The toy's face needs a dark cover that hides two blue lamps until they light, and then lets them glow as eyes.

Take the head's centre as datum. The head is a flattened ball, 18.25 mm in radius seen from above and 15.5 mm in half-height. Its front has an oval recess, 34 mm wide and 21 mm high at the skin and 1.1 mm deep. The recess's walls flare forward, at 46° at the sides and 24° at top and bottom.

The lamps sit at ±6.1 mm, at centre height, behind two 5.4 mm holes in the recess's floor. At ±12 mm the recess has two holes of 3.4 mm. The left one runs out into a notch 2.3 mm high that ends 16 mm from the middle. A lamp carrier lies against the wall behind the face, and two 1.4 x 5 mm screws pass forward through it into these holes. At the screws its front is sunk in 3.3 mm sockets, whose floors are 7.9 mm ahead of the centre. Its ends are flat, 14.2 mm from the middle.

The cover must not go in upside down, and no fixing or production mark may show. We need 300,000 a year.

Smoked polycarbonate looks black over an unlit lamp, lets a lit one through, and is tough enough for a face that gets dropped on. Injection moulding gives the double curve in one shot.

The visor fills the recess and stands 0.15 mm proud of the head, so it is 1.25 mm thick. Its edge follows the flared walls, on an oval 0.1 mm smaller all round. Square to the walls that leaves 0.07 mm of clearance at the sides and 0.09 mm at top and bottom. A goggle shape is raised another 0.2 mm and leaves two round pupils of 5 mm in front of the lamps.

Two posts, 3.1 mm at their ends, pass through the holes into the carrier's sockets and stop 8 mm ahead of the centre, 0.1 mm short of the sockets' floors. Their 1.1 mm pilot holes take the screws from behind, which clamp the head's wall between visor and carrier, and none shows.

A small lug, 1 by 1.6 mm, stands behind the left end. It fits only the notch, which rules out upside-down assembly. It also takes the mould's gate, so the face and edge stay clean.

The part in FreeCAD (millimetres):

```python
"""Visor. Smoked, so that the lamps glow through the pupils."""

import math
import FreeCAD as App
import Part
from FreeCAD import Vector

FRONT = -1
LEFT, RIGHT = -1, 1
DRAFT = 0.6
HEAD_R = 18.25
HEAD_H = 15.5
VISOR_W, VISOR_H, VISOR_APEX, VISOR_SEAT, VISOR_PROUD = 10.2, 4.55, 10, 1.1, 0.15
EYE_Y, PUPIL_D, MASK_D, MASK_RISE = 6.1, 5, 8.8, 0.2
POST_Y = 12
POST_D = 3.1
POST_END = -8
LUG_END = -5.6
LUG_Y = -15.2
LUG_T = 1
LUG_W = 1.6


def rise(length, angle=DRAFT):
    return length * math.tan(math.radians(angle))


def rod(start, way, length, d, draft=0):
    """A round of diameter d at its start, which grows by the draft along its way."""
    if draft:
        return Part.makeCone(d / 2, d / 2 + rise(length, draft), length, start, way)
    return Part.makeCylinder(d / 2, length, start, way)


def bar(start, length, w, h, draft=0):
    """A bar toward -x, w across and h high at its start, which grows by the draft along its way."""
    grow = rise(length, draft)
    wedge = Part.makeWedge(-w / 2, 0, -h / 2, -h / 2 - grow, -w / 2 - grow,
                           w / 2, length, h / 2, h / 2 + grow, w / 2 + grow)
    wedge.Placement = App.Placement(start, App.Rotation(Vector(0, 0, 1), 90))
    return wedge


def ball(side, inset=0):
    """Half of the head's flattened ball."""
    r, h = HEAD_R - inset, HEAD_H - inset
    ellipse = Part.Ellipse(Vector(0, r, 0), Vector(0, 0, h), Vector(0, 0, 0))
    arc = ellipse.toShape(math.pi / 2, 3 * math.pi / 2)
    axis = Part.LineSegment(Vector(0, 0, -h), Vector(0, 0, h)).toShape()
    half = Part.Face(Part.Wire([arc, axis]))
    return half.revolve(Vector(0, 0, 0), Vector(0, 0, side), 180)


def visor_cutter(grow=0):
    """The visor's oval, on a cone so that its edge stands within 25 degrees of square to the head."""
    ovals = []
    for x in (-1, -20):
        w = VISOR_W * (1 - x / VISOR_APEX) + grow
        h = VISOR_H * (1 - x / VISOR_APEX) + grow
        oval = Part.Ellipse(Vector(x, w, 0), Vector(x, 0, h), Vector(x, 0, 0))
        ovals.append(Part.Wire([oval.toShape()]))
    return Part.makeLoft(ovals, True, True)


def goggles(x):
    """The mask's outline: a slot with a rounded notch for the nose bridge."""
    def line(a, b):
        return Part.LineSegment(Vector(x, *a), Vector(x, *b)).toShape()

    def arc(a, b, c):
        return Part.Arc(Vector(x, *a), Vector(x, *b), Vector(x, *c)).toShape()

    r = MASK_D / 2
    end_y = EYE_Y + 1.2
    notch_r, notch_z = 3, r + 1.3
    fillet_r = 4
    # centre of the fillet, and the point where it meets the notch
    fillet_z = r - fillet_r
    reach = notch_r + fillet_r
    fillet_y = math.sqrt(reach ** 2 - (notch_z - fillet_z) ** 2)
    meet_y = fillet_y * notch_r / reach
    meet_z = notch_z - (notch_z - fillet_z) * notch_r / reach
    half_angle = math.atan2(fillet_y, notch_z - fillet_z) / 2
    mid_y = fillet_y - fillet_r * math.sin(half_angle)
    mid_z = fillet_z + fillet_r * math.cos(half_angle)

    return Part.Face(Part.Wire([
        line((-end_y, -r), (end_y, -r)),
        arc((end_y, -r), (end_y + r, 0), (end_y, r)),
        line((end_y, r), (fillet_y, r)),
        arc((fillet_y, r), (mid_y, mid_z), (meet_y, meet_z)),
        arc((meet_y, meet_z), (0, notch_z - notch_r), (-meet_y, meet_z)),
        arc((-meet_y, meet_z), (-mid_y, mid_z), (-fillet_y, r)),
        line((-fillet_y, r), (-end_y, r)),
        arc((-end_y, r), (-end_y - r, 0), (-end_y, -r)),
    ]))


BACK_TO_FRONT = Vector(-1, 0, 0)

mask = goggles(-10).extrude(Vector(-10, 0, 0))
for y in (-EYE_Y, EYE_Y):
    mask = mask.cut(rod(Vector(-9, y, 0), BACK_TO_FRONT, 12, PUPIL_D))
mask = mask.common(ball(FRONT, -VISOR_PROUD - MASK_RISE))

visor = ball(FRONT, -VISOR_PROUD).fuse(mask)
visor = visor.common(visor_cutter(-0.1))
seat = ball(FRONT, VISOR_SEAT)
for hand in (LEFT, RIGHT):
    seat = seat.cut(rod(Vector(POST_END, hand * POST_Y, 0), BACK_TO_FRONT, 8, POST_D, DRAFT))
visor = visor.cut(seat)
visor = visor.fuse(bar(Vector(LUG_END, LUG_Y, 0), 3.5, LUG_T, LUG_W, DRAFT))
for hand in (LEFT, RIGHT):
    visor = visor.cut(rod(Vector(POST_END, hand * POST_Y, 0), BACK_TO_FRONT, 4.4, 1.1))

result = visor
Part.show(result)
```
